This is the driving half of a servo motor's shaft, made 1,500 times a year on a lathe that takes 300 mm. All positions run from the mounting flange's plane. Ahead of it the machine's coupling needs 42 k6 by 110 mm with a 12 × 8 × 90 mm key and an M12 thread in the end. Behind it sit a shaft seal from 4.5 to 12.5 mm, whose lip runs on 50 mm, a 50 mm bore bearing from 17 to 44 mm, held by a circlip in front, then a 10 mm balance ring from 78 mm and the rotor core from 88 mm on, both on 58 mm, with a 12 mm key from 98 to 318 mm. The shaft's other half enters from the rear with a spigot 36.05 mm in diameter and 58 mm long, its shoulder at 188 mm. Peak torque is 280 N m, and a belt pulls with 3000 N at 55 mm ahead of the plane.

The part is 298 mm long, just within the lathe, and is turned from C45 bar with its seats ground, and the seal's track ground without feed, so that no spiral carries grease past the lip. That track must first be induction hardened to about 55 HRC, as the lip would wear a groove in plain C45 and leak. Diameters step from 42 to 50 and to a 66 mm collar, which backs the bearing on one side and the balance ring on the other. The core's seat is 58 mm.

At the 42 mm shoulder the belt bends the shaft with 3000 × 55 = 165 N m, or 23 MPa, and peak torque adds 19 MPa of shear. Both are nominal and low for C45, which leaves room for the keyway's notch effect.

The rear socket is bored 36 mm, so the spigot is 0.05 mm tight. With 58 mm outside, that presses with about 87 MPa and holds some 1400 N m at a friction of 0.14. The core's keyway is 5 mm deep and still leaves 6 mm of wall over the socket. The bore runs 2 mm past the spigot, so the shoulder seats first.

CAD program (CadQuery, mm):

```python
"""Front shaft."""

import math
import cadquery as cq

FRONT_BEARING, FRONT_BEARING_Z = (50, 110, 27), -44  # 6310
K_FIT = 0.01  # middle of k5 on the journals and of k6 on the shaft end
STACK_L = 240
STACK_FRONT = -88
RING_T = 10
SHAFT_D, SHAFT_L, SHOULDER_Z = 42, 110, 0  # IEC 60072 shaft end 42 k6 x 110, its shoulder in the flange's plane
SHAFT_TIP = SHOULDER_Z + SHAFT_L
KEY_W, KEY_H, KEYWAY_DEPTH = 12, 8, 5  # DIN 6885 A
KEY_L, KEY_Z, KEYWAY_W = 90, SHOULDER_Z + SHAFT_L / 2, KEY_W - 0.03  # keyway P9
ROTOR_KEY_L, ROTOR_KEY_Z = 220, STACK_FRONT - STACK_L / 2
COLLAR_D = 66
CORE_SEAT_D = 58
JOINT_Z = -188
JOINT_D = 36
JOINT_L = 58
CIRCLIP_D, CIRCLIP_W = 47, 2.15  # DIN 471 groove for 50
PITCH = {12: 1.75}


def tan(degrees):
    return math.tan(math.radians(degrees))


def spin(profile):
    return cq.Workplane("XZ").polyline(profile).close().revolve(360, (0, 0), (0, 1))


def drill_size(d, depth):
    """Diameter and full depth of the drill: a tap drill goes three pitches past the thread."""
    return round(d - PITCH[d] + 0.01, 1), depth + 3 * PITCH[d]


def tapped_hole(d, depth, mouth):
    drill_d, drill_depth = drill_size(d, depth)
    return spin([
        (0, 0),
        (mouth / 2, 0),
        (d / 2, (d - mouth) / 2),
        (d / 2, -depth),
        (drill_d / 2, -depth),
        (drill_d / 2, -drill_depth),
        (0, -drill_depth - drill_d / 2 / tan(59)),
    ])


BEARING_SHOULDER = FRONT_BEARING_Z + FRONT_BEARING[2]


def steps(z, way, *lands):
    """A turned outline from the end face at z: (diameter, z where it ends, lead-in chamfer) for each land."""
    outline = []
    for d, end, lead in lands:
        outline += [(d / 2 - lead, z), (d / 2, z + way * lead), (d / 2, end)]
        z = end
    return outline


COLLAR_END = STACK_FRONT + RING_T
END_D = SHAFT_D + K_FIT
FRONT_JOURNAL = FRONT_BEARING[0] + K_FIT
DRIVE_END = steps(SHAFT_TIP, -1, (END_D, SHOULDER_Z, 1.5), (FRONT_JOURNAL, FRONT_BEARING_Z, 1), (COLLAR_D, COLLAR_END, 0.5))
SOCKET_END = steps(JOINT_Z, 1, (CORE_SEAT_D, COLLAR_END, 0.3))
SOCKET_FLOOR = JOINT_Z + JOINT_L + 2
SOCKET_BORE = [(JOINT_D / 2 + 1.2, JOINT_Z), (JOINT_D / 2, JOINT_Z + 1.2), (JOINT_D / 2, SOCKET_FLOOR)]


def keyway(d, z, length):
    return (
        cq.Workplane("ZX", origin=(0, d / 2 - KEYWAY_DEPTH, z))
        .slot2D(length - KEY_W + KEYWAY_W, KEYWAY_W)
        .extrude(KEY_H)
    )


circlip_groove = (
    cq.Workplane("XY", origin=(0, 0, BEARING_SHOULDER))
    .circle(COLLAR_D / 2)
    .circle(CIRCLIP_D / 2)
    .extrude(CIRCLIP_W)
)

result = (
    spin([(0, SHAFT_TIP), *DRIVE_END, *SOCKET_END[::-1], *SOCKET_BORE, (0, SOCKET_FLOOR)])
    .cut(circlip_groove)
    .cut(tapped_hole(12, 28, 15).translate((0, 0, SHAFT_TIP)))
    .cut(keyway(SHAFT_D, KEY_Z, KEY_L))
    .cut(keyway(CORE_SEAT_D, ROTOR_KEY_Z, ROTOR_KEY_L))
)
```
